This is the shelf under a remotely tilted studio camera, 100 a year. Datum: the line through its two hanging rods, top face z=0, millimetres; x points to the camera's side.

- Rods: 16 mm, standing on top at (0,±52), M8 threads in their feet.
- A clamp bar on top, 28 wide in x, with M6 threads at (0,±32).
- Camera plate: 84 wide, centred at x=110, held by M6 screws from below at x=82 and 138, nominally y=±30. It slides along y for balance, so the screws must be able to shift by at least 15 each way.
- A shelf fixed under that plate, level with the cradle, begins at y=150. It must be free to come 80 closer.
- An accessory bar on top, M6 thread at (163,−8).

The camera weighs up to 60 kg, centred at x=110.

The camera hangs out to one side of the rods, so this is a short cantilever. At the clamp bar's edge the moment is 60 × 9.81 × 0.096 ≈ 57 N m. A plate 132 × 12 mm sees 18 MPa there, and a 7 mm plate would sag (12/7)³ ≈ 5 times as much.

All its features go straight through, so I laser cut it from 12 mm 6061 and tumble the edges, which hands will touch.

Four slots, 46 × 7 mm, let the M6 screws shift 19.5 mm each way. Two slots lie side by side at x=82 and leave 40 mm of metal, but the moment there is only 16 N m, again about 17 MPa.

The plate is 186 mm long, from 14 mm behind the rods to just past the accessory screw. Its edge at y=66 lets the shelf come 84 mm closer.

CAD program (FreeCAD, mm):

```python
"""Cradle. The slots let the camera plate slide for balance.

The line through the rods lies at x=-126 here, and the top face at z=1437.
"""

import FreeCAD as App
import Part
from FreeCAD import Vector

CLEARANCE = {2.5: 2.9, 3: 3.4, 4: 4.5, 5: 5.5, 6: 6.6, 8: 9, 10: 11}
HANGER_X = -126
HANGER_Y = 52
CRADLE_X, CRADLE_W, CRADLE_Z, CRADLE_T = (-140, 46), 132, 1425, 12
HEEL_SCREWS = [(HANGER_X, -32), (HANGER_X, 32)]
CAMERA_X = -16
BALANCE_X = 28
CAMERA_PLATE_SCREWS = [(CAMERA_X + side * BALANCE_X, y) for side in (-1, 1) for y in (-30, 30)]
FINDER_AT = (120, -8)
FINDER_SCREW_X = 37


def holes(d, depth, z, points):
    return [Part.makeCylinder(d / 2, depth, Vector(x, y, z)) for x, y in points]


def pad(x, y, z, radius, thickness):
    box = Part.makeBox(x[1] - x[0], y[1] - y[0], thickness, Vector(x[0], y[0], z))
    corners = [e for e in box.Edges if e.BoundBox.ZLength > thickness / 2]
    return box.makeFillet(radius, corners)


def slot(x, y, z, length, width, depth):
    r = width / 2
    h = length / 2 - r
    a, b = Vector(x + r, y - h, z), Vector(x + r, y + h, z)
    c, d = Vector(x - r, y + h, z), Vector(x - r, y - h, z)
    outline = Part.Wire([
        Part.LineSegment(a, b).toShape(),
        Part.Arc(b, Vector(x, y + h + r, z), c).toShape(),
        Part.LineSegment(c, d).toShape(),
        Part.Arc(d, Vector(x, y - h - r, z), a).toShape(),
    ])
    return Part.Face(outline).extrude(Vector(0, 0, depth))


HANGERS = [(HANGER_X, -HANGER_Y), (HANGER_X, HANGER_Y)]

cradle = pad(CRADLE_X, (-CRADLE_W / 2, CRADLE_W / 2), CRADLE_Z, 3, CRADLE_T)
cuts = holes(CLEARANCE[8], CRADLE_T, CRADLE_Z, HANGERS)
cuts += [slot(x, y, CRADLE_Z, 46, 7, CRADLE_T) for x, y in CAMERA_PLATE_SCREWS]
cuts += holes(CLEARANCE[6], CRADLE_T, CRADLE_Z, [(FINDER_SCREW_X, FINDER_AT[1]), *HEEL_SCREWS])

result = cradle.cut(cuts)
Part.show(result)
```
